- The wearing shell between a steel ball and its half-socket, at the end of a robot's rod. It must run without grease above packed goods.
- Ball: 20 mm, hardened and ground stainless.
- Socket, from the ball's centre: a 24 mm half-sphere that continues as a 24 mm cylinder for 2 mm toward the opening. A 4 mm hole runs from the seat's pole to the outside, 16 mm from the centre.
- Springs press ball and socket together with 77 N along the opening's axis. The rod adds up to 530 N, push or pull, across that axis.
- Swing ±40°, over a hundred times a minute.
- Play must stay small, as it shows at the gripper. A worn one is changed by hand.
- 2,400 a year.

Dry running against hardened steel points to acetal. Turned from rod, with the cup cut by a ball mill, it needs no mould and holds closer sizes than a moulded shell.

The heavy load comes across the opening, where a plain half-cup would carry it right at its rim. I therefore carry the cup 2 mm past the ball's middle as a cylinder, which still lets the ball in. The cylinder keeps the rim away from the load but carries next to none of it, as the ball curves away from it there. The bearing area is therefore the half-ball's, about 157 mm², and 530 N gives 3.4 MPa on average.

The cup is 20.05 mm, for 0.05 mm of play. The back is 23.98 mm: a press fit there would close the cup on the ball. What holds the liner is a 4.08 mm peg pressed into the pole's hole. It also stops the liner from turning, and it ends 1 mm below the socket's outside, where a pin can push it out.

The part in FreeCAD (millimetres):

```python
"""Liner. The springs keep it shut in between ball and socket; its peg keeps it from turning."""

import FreeCAD as App
import Part
from FreeCAD import Vector

BALL_D = 20
POLE_HOLE = 4
LINER_D = 24
BALL_PLAY = 0.05
CUP_LIP = 2
LINER_BACK, LINER_PEG, LINER_TOP = LINER_D - 0.02, POLE_HOLE + 0.08, 15  # its back is h8, so that the socket doesn't close the cup on the ball
LEAD_IN = 0.5
UP = Vector(0, 0, 1)


def bores(shape, places, d, depth, lead=0.0):
    """Holes from each place along its -z, with a lead-in chamfer."""
    for place in places:
        hole = Part.makeCylinder(d / 2, depth, Vector(0, 0, -depth))
        shape = shape.cut(hole.transformed(place.toMatrix()))
        if lead:
            cone = Part.makeCone(d / 2, d / 2 + lead, lead, Vector(0, 0, -lead))
            shape = shape.cut(cone.transformed(place.toMatrix()))
    return shape.removeSplitter()


def from_below(points, z):
    return [App.Placement(Vector(x, y, z), App.Rotation(Vector(1, 0, 0), 180)) for x, y in points]


MIDDLE = [(0, 0)]

cup = BALL_D + BALL_PLAY
liner = Part.makeSphere(LINER_BACK / 2, Vector(0, 0, 0), UP, 0, 90, 360)
liner = liner.fuse(Part.makeCylinder(LINER_BACK / 2, CUP_LIP, Vector(0, 0, -CUP_LIP)))
liner = liner.fuse(Part.makeCylinder(LINER_PEG / 2, LINER_TOP)).removeSplitter()
top_edges = [e for e in liner.Edges if e.CenterOfMass.z > LINER_TOP - 0.01]
liner = liner.makeChamfer(LEAD_IN, top_edges)
liner = liner.cut(Part.makeSphere(cup / 2, Vector(0, 0, 0), UP, 0, 90, 360))
liner = bores(liner, from_below(MIDDLE, -CUP_LIP), cup, CUP_LIP, LEAD_IN)

result = liner
Part.show(result)
```
